- Links shoulder and elbow of a welding robot. Datum: shoulder axis, x along it, z up to the elbow axis at 768 mm.
- Shoulder reducer's output: 138 mm diameter, end face at x = 88, fifteen M10 on 110 mm, first at the top. Peak 1,960 N m.
- Elbow reducer's output: 118 mm diameter, end face at x = 107, twelve M10 on 80 mm, first at the top. Peak 960 N m.
- Both screw sets are driven from the +x side.
- Two 36 x 36 x 40 buffers act 126 mm above the shoulder axis, one each way; each takes 350 J in 18 mm. Two of 30 x 26 x 22 act 101 mm from the elbow axis, 62° below forward.
- Two cable clamps, 58 x 44, sit on the −x face near z = 320 and 505, with M5 screws 32 apart.
- Two M8 hose anchors on the +x face, one M6 earth point, 8 mm setting pins at both joints.
- Spatter, splashes; a 6 mm rubber plug, bedded in sealant, closes each of the casting's two core openings. 300 a year.

Both joints hold this arm from one side only, so it is bent and twisted together. A closed box suits that. It is cast hollow in ductile iron with 5.5 mm walls, because iron is more than twice as stiff as aluminium in the same outline.

Each hub has a 3 mm recess that centres it on the reducer. Friction carries the torque: at 27 kN a screw, the shoulder holds 15 × 27,000 × 0.15 × 0.055 = 3.3 kN m against 1.96. The +x side is scooped out round each hub, so a driver reaches every screw and the clamped floor is only 20 mm thick.

A buffer's mean force is 350 / 0.018 = 19 kN. Solid blocks therefore tie the buffer lugs to the hubs instead of leaving them on the thin wall.

The pattern parts along the arm's length with 1.5° of draft. One core forms the room and is held through an opening into each scoop. The hose bosses are cored from inside, which avoids thick lumps there. Others remain: the core ends square, 16 mm short of each scoop, and leaves solid corners about 55 mm across behind the shoulder scoop and 40 mm in front of the elbow's. Each needs a feeder at the parting line, or it shrinks porous beside the 5.5 mm walls. The buffer lugs with their blocks are solid too, about 40 mm thick at the shoulder and 30 mm at the elbow. They lie off the parting line, so the arm is moulded with its −x side up and each lug is fed through its end, which is then ground flush.

CAD program (CadQuery, mm):

```python
"""Lower arm."""

import math
import cadquery as cq

ARM_L = 768  # axis 2 to axis 3
DRAFT = 1.5  # on walls that leave green sand
LEAD_IN, REAM_ROOM = 0.5, 0.5
EDGE_BREAK = 0.5  # on the rims of milled faces that a hand meets
X, Y, Z = cq.Vector(1, 0, 0), cq.Vector(0, 1, 0), cq.Vector(0, 0, 1)
PITCH = {3: 0.5, 4: 0.7, 5: 0.8, 6: 1, 8: 1.25, 10: 1.5, 12: 1.75, 16: 2}
CLEAR = {3: 3.4, 4: 4.5, 5: 5.5, 6: 6.6, 8: 9, 10: 11, 12: 13.5, 16: 18}
ZERO_PIN = 8


class Holes:
    def __init__(self, kind, way, at, d, depth):
        self.kind, self.way, self.at, self.d, self.depth = kind, way, at, d, depth


def facing(at, way, across=None):
    """The plane through a point that looks along way."""
    way = cq.Vector(way).normalized()
    if across is None:
        across = Y if abs(way.x) > 0.9 else X
    return cq.Plane(cq.Vector(at), across - way * across.dot(way), way)


def circle(at, way, pcd, count, start=0):
    """The points of a bolt circle."""
    return [facing(at, way).toWorldCoords(polar(pcd / 2, start + 360 * k / count)) for k in range(count)]


def polar(r, angle, centre=(0, 0)):
    return centre[0] + r * math.cos(math.radians(angle)), centre[1] + r * math.sin(math.radians(angle))


def outline(corners):
    """A sketch through corners (u, v) or (u, v, radius)."""
    if sum(a[0] * b[1] - a[1] * b[0] for a, b in zip(corners, [*corners[1:], corners[0]])) < 0:
        corners = corners[::-1]
    sketch = cq.Sketch().polygon([c[:2] for c in [*corners, corners[0]]])
    for u, v, radius in (c for c in corners if len(c) == 3):
        sketch = sketch.vertices(cq.selectors.NearestToPointSelector((u, v, 0))).fillet(radius).reset()
    return sketch


def panel(u0, u1, v0, v1, radius, inset=0):
    """A rounded rectangle, its sides moved inward by inset."""
    u0, u1, v0, v1, radius = u0 + inset, u1 - inset, v0 + inset, v1 - inset, radius - inset
    return outline([(u0, v0, radius), (u1, v0, radius), (u1, v1, radius), (u0, v1, radius)])


def lobes(a, ra, b, rb):
    """Two circles and the tangents between them."""
    heading, opening = math.degrees(math.atan2(b[1] - a[1], b[0] - a[0])), math.degrees(math.acos((ra - rb) / math.dist(a, b)))
    b0, b1, b2 = [polar(rb, heading + t, b) for t in (-opening, 0, opening)]
    a0, a1, a2 = [polar(ra, heading + t, a) for t in (opening, 180, -opening)]
    return cq.Sketch().arc(b0, b1, b2).segment(b2, a0).arc(a0, a1, a2).segment(a2, b0).assemble()


def drafted(plane, section, depth, draft=DRAFT):
    """Lofts section(inset) from a plane to a depth along its normal; a positive draft narrows it."""
    inset = abs(depth) * math.tan(math.radians(draft))
    far = section(inset).moved(cq.Location((0, 0, depth)))
    return cq.Workplane(plane).placeSketch(section(0), far).loft(ruled=True)


def turned(profile, at, way):
    """Revolves a profile of (radius, height) about a line."""
    plane = facing(at, way)
    return (
        cq.Workplane(cq.Plane(plane.origin, plane.xDir, -plane.yDir))
        .placeSketch(outline(profile))
        .revolve(360, (0, 0, 0), (0, 1, 0))
    )


def core_drill(holes):
    return round(holes.d - PITCH[holes.d], 2)


def machined(part, *sets):
    """Cuts sets of holes into a part."""
    for h in sets:
        r, floor = h.d / 2, -h.depth
        wall = [(r, 0), (r, floor)]
        if h.kind == "tap":
            wall += [(core_drill(h) / 2, floor), (core_drill(h) / 2, floor - 2 * (h.d - core_drill(h)))]
        elif h.kind == "ream":
            wall += [(r - 0.1, floor), (r - 0.1, floor - REAM_ROOM)]
        elif h.kind == "seat":
            wall = [(r + LEAD_IN, 0), (r, -LEAD_IN), (r, floor)]
        profile = [(0, 0), *wall, (0, wall[-1][1])]
        part = part.cut(cq.Workplane("XY").newObject([turned(profile, p, h.way).val() for p in h.at]))
    return part


def below(holes, drop, kind, d, depth):
    """Holes in line with others, whose mouths lie drop deeper."""
    return Holes(kind, holes.way, [cq.Vector(p) - holes.way * drop for p in holes.at], d, depth)


CLAMP_W = 44
CLAMP_H = 32
CLAMP_SPAN = 32
HARNESS_CLAMP_SINKS = Holes("sink", Z, [(0, side * CLAMP_SPAN / 2, CLAMP_H) for side in (1, -1)], 9.5, 6)


class Reducer:
    def __init__(self, out, out_z, out_pcd, out_count):
        self.out, self.out_z, self.out_pcd, self.out_count = out, out_z, out_pcd, out_count


REDUCER_2 = Reducer(138, 44, 110, 15)  # cycloidal, 80N class
REDUCER_3 = Reducer(118, 41, 80, 12)  # cycloidal, 42N class
RECESS = 3  # the output's pilot in the next link


def output_circle(r, at, way):
    return circle(at, way, r.out_pcd, r.out_count, 90)


BOARD_X = 72
EARTH_SPOTS = Holes("sink", -Y, [(-90, -142, 42), (BOARD_X, -142, 76), (-112, -128, 78), (-136, -128, 78)], 20, 2)
BASE_EARTH = below(EARTH_SPOTS, EARTH_SPOTS.depth, "tap", 6, 12)
REDUCER_2_X = 44


class Buffer:
    def __init__(self, length, width, thick):
        self.length, self.width, self.thick = length, width, thick


ELBOW_BUFFER = Buffer(30, 26, 22)
BUFFER_SPAN = 15
SHOULDER_BUFFER = Buffer(36, 36, 40)  # takes the stretched arm at full speed (350 J) in 18 of its thickness, or 8 degrees; the arm is free for 10
LUG_2_ANGLE, LUG_2_R, LUG_2_HALF, LUG_2_TIP = 90, 126, 19, 49
ZERO_2 = polar(109, 215)  # from axis 2


def buffer_threads(seat, depth):
    return Holes("tap", seat.zDir, [seat.toWorldCoords((u * BUFFER_SPAN / 2, 0)) for u in (-1, 1)], 5, depth)


ARM_PARTING, ARM_WALL, ARM_TWIST, HUB_SLOPE = 152, 5.5, 0.24, 0.3  # the outer face rises toward the front by ARM_TWIST
ARM_ROWS = [(0, 88, 190, -91, 62, 14), (55, 89, 206, -111, 55, 15), (110, 99, 227, -122, 49, 16), (186, 116, 241, -119, 48, 16), (263, 125, 249, -107, 48, 16),
            (340, 130, 251, -96, 50, 16), (416, 133, 250, -86, 55, 16), (493, 133, 242, -76, 62, 16), (569, 131, 229, -67, 72, 16), (640, 125, 214, -59, 83, 16),
            (705, 120, 196, -58, 83, 14), (ARM_L, 119, 179, -63, 63, 10)]


class Hub:
    def __init__(self, z, r, face, outer, scoop, floor, slope, reducer):
        self.z, self.r, self.face, self.outer = z, r, face, outer
        self.scoop, self.floor, self.slope, self.reducer = scoop, floor, slope, reducer


LOWER_HUB = Hub(0, 96, REDUCER_2_X + REDUCER_2.out_z - RECESS, 199, 80, 108, HUB_SLOPE, REDUCER_2)
REDUCER_3_X = 66
UPPER_HUB = Hub(ARM_L, 68, REDUCER_3_X + REDUCER_3.out_z - RECESS, 186, 56, 127, -HUB_SLOPE, REDUCER_3)
ARM_BOSSES = [(251, -60, 178), (243, -10, 628)]  # anchors of the welding hoses
ARM_BOSS_L, ARM_BOSS_ROOF, ARM_BOSS_CORE_R = 34, 19, 10.5  # each is cored from inside, up to the roof that holds its blind thread
ARM_PADS = [cq.Vector(122, 14, 320), cq.Vector(127, -22, 505)]  # the harness is clamped on the inner face, far enough from the hubs for an open loop at each axis
ARM_PAD_SEATS = [facing(p, -X, ARM_PADS[1] - ARM_PADS[0]) for p in ARM_PADS]
CORE_NECK = (40, 56, 12)
CORE_NECK_X = ARM_PARTING + 2
ZERO_3_R, ZERO_3_X = 99, 118


class Lug:
    def __init__(self, hub, angle, r, half, tip, root, buffer):
        self.hub, self.angle, self.r, self.half = hub, angle, r, half
        self.tip, self.root, self.buffer = tip, root, buffer


STOP_LUGS = [Lug(LOWER_HUB, LUG_2_ANGLE, LUG_2_R, LUG_2_HALF, LUG_2_TIP, 112, SHOULDER_BUFFER), Lug(UPPER_HUB, -62, 101, 15, 86, 126, ELBOW_BUFFER)]
HUB_SPOTS = [Holes("sink", X, output_circle(h.reducer, (h.floor + 1, 0, h.z), X), 18, 1) for h in (LOWER_HUB, UPPER_HUB)]
ARM_PAD_THREADS = Holes("tap through", -X, [seat.toWorldCoords(p[:2]) for seat in ARM_PAD_SEATS for p in HARNESS_CLAMP_SINKS.at], 5, 15)
ARM_EARTH_SPOT = Holes("sink", -X, [(125, 28, 455)], EARTH_SPOTS.d, EARTH_SPOTS.depth)  # left bare of paint
ARM_ZEROS = [Holes("ream through", -X, [(LOWER_HUB.face + 2, *ZERO_2)], ZERO_PIN, ARM_PARTING - LOWER_HUB.face - 2), Holes("ream", -X, [(ZERO_3_X, 0, ARM_L - ZERO_3_R)], ZERO_PIN, 10)]


def buffer_seat(lug, side):
    """The middle of a drafted flank of a stop lug."""
    out = cq.Vector(0, *polar(1, lug.angle + 90 * side))
    x = lug.tip + lug.buffer.length / 2 + 1
    slope = math.tan(math.radians(DRAFT))
    return facing(cq.Vector(x, *polar(lug.r, lug.angle, (0, lug.hub.z))) + out * (lug.half - (lug.root - x) * slope), out - X * slope, X)


BUFFER_SEATS = [buffer_seat(lug, side) for lug in STOP_LUGS for side in (1, -1)]
BUFFER_THREADS = [buffer_threads(seat, 9.5) for seat in BUFFER_SEATS]
ARM_HOLES = [
    *[Holes("seat", -X, [(h.face, 0, h.z)], h.reducer.out, RECESS) for h in (LOWER_HUB, UPPER_HUB)],
    *[Holes("drill through", -X, output_circle(h.reducer, (h.face + RECESS, 0, h.z), X), CLEAR[10], h.floor - h.face - RECESS + 1) for h in (LOWER_HUB, UPPER_HUB)],
    ARM_PAD_THREADS, ARM_EARTH_SPOT, below(ARM_EARTH_SPOT, ARM_EARTH_SPOT.depth, "tap through", BASE_EARTH.d, 14.5),
    *HUB_SPOTS, *[Holes("tap", X, [p], 8, 12) for p in ARM_BOSSES], *ARM_ZEROS]


def arm_loft(rows, wall=0):
    sections, slope = [], math.tan(math.radians(DRAFT))
    for z, x0, x1, y0, y1, r in rows:
        x0, x1, y0, y1, r = x0 + wall, x1 - wall, y0 + wall, y1 - wall, r - wall
        rear, front = x1 + ARM_TWIST * y0, x1 + ARM_TWIST * y1
        lean = lambda x: abs(x - ARM_PARTING) * slope
        corners = [(x0, y0 + lean(x0), r), (ARM_PARTING, y0), (rear, y0 + lean(rear), r), (front, y1 - lean(front), r), (ARM_PARTING, y1), (x0, y1 - lean(x0), r)]
        sections.append(outline(corners).faces().val().outerWire().moved(cq.Location((0, 0, z))))
    return cq.Workplane(obj=cq.Solid.makeLoft(sections))


def lug_plane(lug, x):
    """The plane across a stop lug at x, from the hub's axis outward."""
    return facing((x, 0, lug.hub.z), X, cq.Vector(0, *polar(1, lug.angle)))


def arm_skin():
    slope = math.tan(math.radians(DRAFT))
    skin = arm_loft(ARM_ROWS)
    for h in (LOWER_HUB, UPPER_HUB):
        profile = [(0, h.face), (h.r - (ARM_PARTING - h.face) * slope, h.face), (h.r, ARM_PARTING), (h.r - 100 * slope, ARM_PARTING + 100), (0, ARM_PARTING + 100)]
        outside = cq.Workplane(facing((h.outer, 0, h.z), (1, -ARM_TWIST, -h.slope))).box(400, 400, 200, centered=(True, True, False))
        hub = turned(profile, (0, 0, h.z), X).edges("<X").chamfer(EDGE_BREAK).cut(outside)
        scoop = turned([(0, h.floor + 1), (h.scoop - 1, h.floor + 1, 5), (h.scoop + 4, h.floor + 140), (0, h.floor + 140)], (0, 0, h.z), X)
        skin = skin.union(hub).cut(scoop)
    for p in ARM_BOSSES:
        skin = skin.union(turned([(0, -ARM_BOSS_L), (18.5, -ARM_BOSS_L), (17, 0, 2), (0, 0)], p, X))
    for seat in ARM_PAD_SEATS:
        skin = skin.union(drafted(seat, lambda inset: panel(-14, 14, -CLAMP_W / 2, CLAMP_W / 2, 5, inset), -11, -5))
    skin = skin.union(turned([(0, -12), (10, -12), (9, 0), (0, 0)], ARM_EARTH_SPOT.at[0], -X))
    skin = skin.union(turned([(0, -8), (11, -8), (10, 0), (0, 0)], ARM_ZEROS[1].at[0], -X))
    inner = [0.87 * v for v in ZERO_2]
    skin = skin.union(drafted(facing((ARM_PARTING, 0, 0), X), lambda inset: lobes(ZERO_2, 11 - inset, inner, 12 - inset), LOWER_HUB.face + 2 - ARM_PARTING))
    for lug in STOP_LUGS:
        u0, u1 = lug.r - lug.buffer.width / 2 - 1, lug.r + lug.buffer.width / 2 + 2
        skin = skin.union(drafted(lug_plane(lug, lug.root), lambda inset: panel(u0, u1, -lug.half, lug.half, 3, inset), lug.tip - lug.root))
    return skin


def arm_room():
    room = arm_loft(ARM_ROWS, ARM_WALL)
    for lug in STOP_LUGS:  # a block ties each stop lug to its hub
        block = panel(lug.hub.scoop, lug.r + lug.buffer.width / 2 + 4, -lug.half - 2, lug.half + 2, 4)
        room = room.cut(cq.Workplane(lug_plane(lug, lug.tip)).placeSketch(block).extrude(lug.root + 12 - lug.tip))
    width, depth, radius = CORE_NECK
    for h, way in ((LOWER_HUB, 1), (UPPER_HUB, -1)):
        room = room.cut(cq.Workplane("XY", origin=(130, 0, h.z)).rect(260, 300).extrude(way * (h.scoop + 16)))
        neck = (
            cq.Workplane("XY", origin=(CORE_NECK_X, 0, h.z + way * 41))
            .rect(width, depth)
            .extrude(way * (h.r + 10 - 41))
            .edges("|Z")
            .fillet(radius)
        )
        room = room.union(neck)  # the core's neck, into the scoop
    room = room.cut(cq.Workplane("YZ", origin=ARM_ZEROS[1].at[0]).circle(11).extrude(18))
    for p in ARM_BOSSES:
        room = room.union(turned([(0, -ARM_BOSS_L - 10), (ARM_BOSS_CORE_R + 3, -ARM_BOSS_L - 10), (ARM_BOSS_CORE_R, -ARM_BOSS_ROOF, 4), (0, -ARM_BOSS_ROOF)], p, X))
    return room


arm = arm_skin().cut(arm_room())
result = machined(arm, *ARM_HOLES, *BUFFER_THREADS)
```
